The winding rotor of a watch turns on a ball bearing at the centre of the movement. Design what holds that bearing.

Heights are from the inner face of the brass train bridge, outwards. The bridge is 0.40 thick with a 1.60 mm hole. The bearing's inner ring has a 1.40 bore and a 2.8 outside diameter and must sit at 0.77 to 1.50. Its outer ring turns with the rotor, with only 0.025 mm between the two, and must not be touched. An S0.6 x 0.15 screw, 0.65 long under its head, clamps the inner ring from outside.

The seconds arbor, 0.32 mm thick, ends at 0.40 and needs its outer bearing here. It turns once a minute.

The rotor weighs about 1.4 g. A fall on edge, at 3,000 g, pushes sideways on the bearing with about 40 N. Flat falls get tested in the watch. Yearly: 500,000.

One turned piece can be post, spacer and bearing at once. I use 303 stainless bar, which turns and taps well.

A 1.62 mm foot presses into the bridge. Above it a 2.3 mm collar rests on the bridge and lifts the inner ring to 0.77. The collar is smaller than the ring's 2.8 mm, so it can't reach the outer ring. The 1.39 mm spigot that carries the ring ends at 1.45, 0.05 short of the ring's face, so the screw clamps the ring and not the post.

The S0.6 thread gives the screw 0.6 mm of hold, one diameter. The spigot is weakest at the collar: 40 N at 0.37 mm makes 15 N mm, or about 58 MPa in a 1.39 mm tube with a 0.6 mm hole.

A 0.35 mm bore is reamed right through, and the seconds arbor runs in the foot over its full 0.4 mm. Steel on steel is acceptable at one turn a minute, with oil.

The model, in OpenSCAD:

```openscad
// Rotor post.
//
// Heights are from the dial seat, and z points to the dial: the bridge's inner face is at SEAT, and outwards is down.

$fn = 96;
eps = 0.01;

HEIGHT = 5.32;  // dial seat to the back of the rotor
TIGHT = 0.02;
SEAT = -3.55;
BRIDGE = [-3.95, SEAT];
SECONDS_BORE = 0.35;
POST_D = 1.6;
BEARING_BORE = 1.4;
BEARING = [-HEIGHT, -4.32];
INNER_RING = [-5.05, -4.32];
SMALL_THREAD = 0.6;

ROTOR_POST_THREAD = [INNER_RING[0] + 0.05, -4.17];
ROTOR_POST = [[BEARING_BORE - 0.01, BEARING[1]], [2.3, BRIDGE[0]], [POST_D + TIGHT, SEAT]];

// A stepped shaft from start upward: each station is [diameter, its top].
module steps(start, stations) {
    last = len(stations) - 1;
    rotate_extrude()
        polygon([
            [0, start],
            for (i = [0 : last])
                for (z = [i == 0 ? start : stations[i - 1][1], stations[i][1]])
                    [stations[i][0] / 2, z],
            [0, stations[last][1]]
        ]);
}

difference() {
    steps(ROTOR_POST_THREAD[0], ROTOR_POST);

    translate([0, 0, ROTOR_POST_THREAD[0] - eps])
        cylinder(d = SECONDS_BORE, h = SEAT - ROTOR_POST_THREAD[0] + 2 * eps);

    translate([0, 0, ROTOR_POST_THREAD[0] - eps])
        cylinder(d = SMALL_THREAD, h = ROTOR_POST_THREAD[1] - ROTOR_POST_THREAD[0] + eps);
}
```
